The rest between two songs of a bird automaton lasts as long as a small air leak takes to pass 24 ml, at about 1 kPa. We want 40 seconds, adjustable, and the setting has to stay put for years.

The leak is a bore in an aluminium block. Going down from the block's top face, it is threaded M2 to 4.6 mm, then 1.6 mm wide to 6.7 mm, then 1.2 mm wide to 9.5 mm. Air comes in at the bottom and leaves through a side hole at 5.5 mm. Design what goes into this bore and throttles it.

A wooden floor lies 28 mm above the block when the adjustment is made, so it can only be reached from the side. Dry indoor air, no load to speak of. 200 a year.

A tapered needle in the 1.2 mm bore gives a gap that changes as it is screwed in. The taper runs from 0.9 to 1.4 mm over 3 mm. With the tip 8.4 mm below the block's face, the needle measures 1.18 mm at the bore's mouth and leaves about 0.03 mm². At 1 kPa air could move at about 40 m/s, which would be 1.2 ml/s, but friction in so fine a gap takes at least half of that. The setting for the 0.6 ml/s wanted is found by timing.

Above the taper a 1.4 mm shank leaves the wider bore open to the side hole. The 2 mm part above it is 6.5 mm long and threaded M2 for 5.5, enough for the block and for a lock nut on top. The 3.5 mm head has a 1 mm cross hole, so a pin turns it from the side.

It's turned from free-cutting brass in one piece. The weak point is its sensitivity: with a 0.4 mm pitch, a quarter turn inward closes the gap.

The model, in CadQuery:

```python
"""Bleed needle. Sets the length of the pause; it is turned by a pin through its head, and locked by a nut.

Z runs up from the needle's tip, which is drawn 8.4 mm below the block's top face."""

import cadquery as cq

EDGE = 0.2  # lead-in chamfer
TOMMY_D = 2
NEEDLE_TIP = 0.9
NEEDLE_D = 1.4
NEEDLE_TAPER = 3
NEEDLE_THREAD = (5, 11.5)
NEEDLE_HEAD = (3.5, 2.5)


def stepped(*steps, start=0, edge=EDGE):
    """Half section of a turned piece from (diameter, top) steps, chamfered at both ends."""
    points, z = [], start
    for d, top in steps:
        points += [(d / 2, z), (d / 2, top)]
        z = top
    (low, _), (high, _) = points[0], points[-1]
    return (
        cq.Workplane("XZ")
        .polyline([(0, start), (low - edge, start), (low, start + edge), *points[1:-1], (high, z - edge), (high - edge, z), (0, z)])
        .close()
    )


(low, high), (head, height) = NEEDLE_THREAD, NEEDLE_HEAD
needle = (
    cq.Workplane("XZ")
    .polyline([(0, 0), (NEEDLE_TIP / 2, 0), (NEEDLE_D / 2, NEEDLE_TAPER), (NEEDLE_D / 2, low), (0, low)])
    .close()
    .revolve(360, (0, 0), (0, 1))
)
needle = needle.union(stepped((2, high), (head, high + height), start=low).revolve(360, (0, 0), (0, 1)))
needle = needle.cut(
    cq.Workplane("YZ", origin=(0, 0, high + height / 2)).circle(TOMMY_D / 4).extrude(head, both=True)
)

result = needle
```
